- Right wall of a robot arm's turret. It carries the shoulder servo and the fixed pivot of a levelling rod.
- Coordinates: x to the rear of the turning axis, z above the table.
- Servo outside, shaft pointing in at (-15, 62). Case 22.8 x 12.2 mm, centred at (-9.7, 62); two M3 clamp screws at (-9.7, 52.6) and (-9.7, 71.4) end in this wall.
- Levelling rod: an M3 screw fixed in the rod turns in this wall at (20.6, 80.2), under 1 N.
- Floor, z = 38.6 to 41.6: tabs 14.4 mm long at x = -14.7 and 10 mm at x = 16.5.
- Cross plates, 3 mm thick, at x = ±25. Front tabs z = 37.5-41.5, 48.3-50.5, 52.1-54.3; rear tabs 37.5-41.5, 48.3-54.3. One M3 screw each at z = 45.
- Screw ends below reach z = 33.5.
- Servo stall 0.18 N m; 1,000 a year.

Everything meets this wall at right angles, so it can be one flat piece: 3 mm acrylic, laser-cut, with slots 0.3 mm larger than the tabs. The tabs locate the floor and cross plates, and the two M3 screws only have to pull the box together.

The servo's window is 23 x 12.4 mm and keys the case against the 0.18 N m. The clamp screws run in threads tapped in the sheet. The rod's screw has to turn, so its hole is drilled to 3.15 mm, closer than the 3.3 mm of the fixed screws, to keep play out of the levelling.

The wall is 57 mm long and starts at z = 35.6, clear of the screws below. Its top slopes up from about 73 mm at the front to 85 mm near the rear, which leaves 2.6 mm of material above the rod's pivot. The thinnest strips, 1.3 mm, lie between the slots at the front.

The part in CadQuery (millimetres):

```python
"""Right side, drawn lying flat: x runs to the rear, y is the height above the table, and z = 0 is the outer face, on which the servo sits."""

import math
import cadquery as cq

T = 3  # black extruded acrylic
PLAY = 0.3  # of a tab in its slot
SLOT = T + PLAY
FREE = 3.3  # an M3 screw passes
PIVOT = 3.15
TAPPED = 3
CORNER_R = 3
SERVO_L, SERVO_W = 22.8, 12.2
SERVO_NOSE = 6.1  # shaft to the lead's end of the case
SERVO_MID = SERVO_NOSE - SERVO_L / 2
SPLINE_TOP = 11.6
WINDOW = (SERVO_L + 0.2, SERVO_W + 0.2)  # keys the case against its own torque
HORN_GAP = SPLINE_TOP - T  # ears to the piece that hangs under the horn
COLLAR_SCREWS = [(SERVO_MID, side * 9.4) for side in (-1, 1)]
PLATFORM_Z = 30
HALF = 23.5  # to the inside of the side and cross plates
FLOOR_Z = PLATFORM_Z + HORN_GAP
FLOOR_TABS = [(-14.7, 14.4), (16.5, 10)]  # middle, length
SIDE_L = 57
SIDE_LOW = FLOOR_Z - 3
RIGHT_SIDE_TOP = [(SIDE_L / 2, 73.5), (25, 85.5), (-SIDE_L / 2, 72.5)]
CROSS_X = HALF + T / 2
CROSS_LOW, CROSS_TOP = 37.5, 54.3
CROSS_SCREW_Z = 45
FRONT_TABS = [(CROSS_LOW, 41.5), (48.3, 50.5), (52.1, CROSS_TOP)]  # from, to
REAR_TABS = [(CROSS_LOW, 41.5), (48.3, CROSS_TOP)]
SHOULDER = (-15, 62)
LEVEL_REAR, LEVEL_REAR_ANGLE = 40, 27  # from the servo's shaft to the rod's pivot: distance, and degrees above level


def polar(length, angle, start=(0, 0)):
    return (start[0] + length * math.cos(math.radians(angle)), start[1] + length * math.sin(math.radians(angle)))


REAR_FOOT = polar(LEVEL_REAR, LEVEL_REAR_ANGLE, SHOULDER)


def servo_window(screw_hole):
    return (
        cq.Workplane("XY")
        .pushPoints([(SERVO_MID, 0)])
        .rect(*WINDOW)
        .pushPoints(COLLAR_SCREWS)
        .circle(screw_hole / 2)
        .extrude(T)
    )


side = (
    cq.Workplane("XY")
    .polyline([(-SIDE_L / 2, SIDE_LOW), (SIDE_L / 2, SIDE_LOW), *RIGHT_SIDE_TOP])
    .close()
    .extrude(T)
    .edges("|Z")
    .fillet(CORNER_R)
)

side = side.cut(servo_window(TAPPED).rotate((0, 0, 0), (0, 0, 1), 180).translate((*SHOULDER, 0)))

for x, length in FLOOR_TABS:
    side = side.pushPoints([(x, FLOOR_Z + T / 2)]).rect(length + PLAY, SLOT).cutBlind(T)

for x, tabs in ((-CROSS_X, FRONT_TABS), (CROSS_X, REAR_TABS)):
    side = side.pushPoints([(x, CROSS_SCREW_Z)]).circle(FREE / 2).cutBlind(T)
    for low, high in tabs:
        side = side.pushPoints([(x, (low + high) / 2)]).rect(SLOT, high - low + PLAY).cutBlind(T)

side = side.pushPoints([REAR_FOOT]).circle(PIVOT / 2).cutBlind(T)

result = side
```
